- Holds one suction cup of a carton gripper at its set height, and carries the cup's pull.
- The cup hangs on an M16 × 1.5 stem that passes through a 16.5 mm hole in an 8 mm aluminium plate. This piece sits on top of the plate; a counterpart is tightened against the plate from below.
- Datum: the plate's top. The stem's thread ends 19 mm above it, and a hose fitting sits on the stem's end.
- The nearest neighbour on the plate stands 38 mm from the stem's axis or farther.
- Pull: up to 100 N down the stem, with shocks on each pick.
- Fitters reset the height by hand when the carton changes, and must find the adjusting pieces at a glance.
- Six in a gripper, 1,800 a year.

This is a nut that people turn often, in a crowded place. A hexagon would need a large open spanner swung between hoses. I make it round, 34 mm across, with two opposite 3 mm holes, 4 mm deep, for a hook spanner that works from one side.

It is 13 mm high. That gives more than eight turns of M16 × 1.5, so 100 N is nothing for the thread, and the long engagement keeps the stem square to the plate. It also leaves 6 mm of the stem's thread free above it for adjusting. The seat on the plate is a ring from 16.5 to 32 mm, wide enough not to dig in when the pair is tightened.

I turn it from 6061-T6 bar, light because it travels at the arm's end. Both rims have 1 mm chamfers for the fingers. Red anodising marks it as the piece to adjust, and doesn't flake as paint would.

CAD program (CadQuery, mm):

```python
"""Upper collar."""

import cadquery as cq

STEM = dict(thread=16)
COLLAR = dict(d=34, upper=13, hole=3, hole_depth=4)

height = COLLAR["upper"]

spanner_hole = (
    cq.Workplane("YZ", origin=(COLLAR["d"] / 2 - COLLAR["hole_depth"], 0, height / 2))
    .circle(COLLAR["hole"] / 2)
    .extrude(COLLAR["hole_depth"])
)

result = (
    cq.Workplane("XY")
    .circle(COLLAR["d"] / 2)
    .extrude(height)
    .faces("|Z")
    .edges()
    .chamfer(1)
    .faces(">Z")
    .workplane()
    .hole(STEM["thread"])
    .cut(spanner_hole)
    .cut(spanner_hole.mirror("YZ"))
)
```
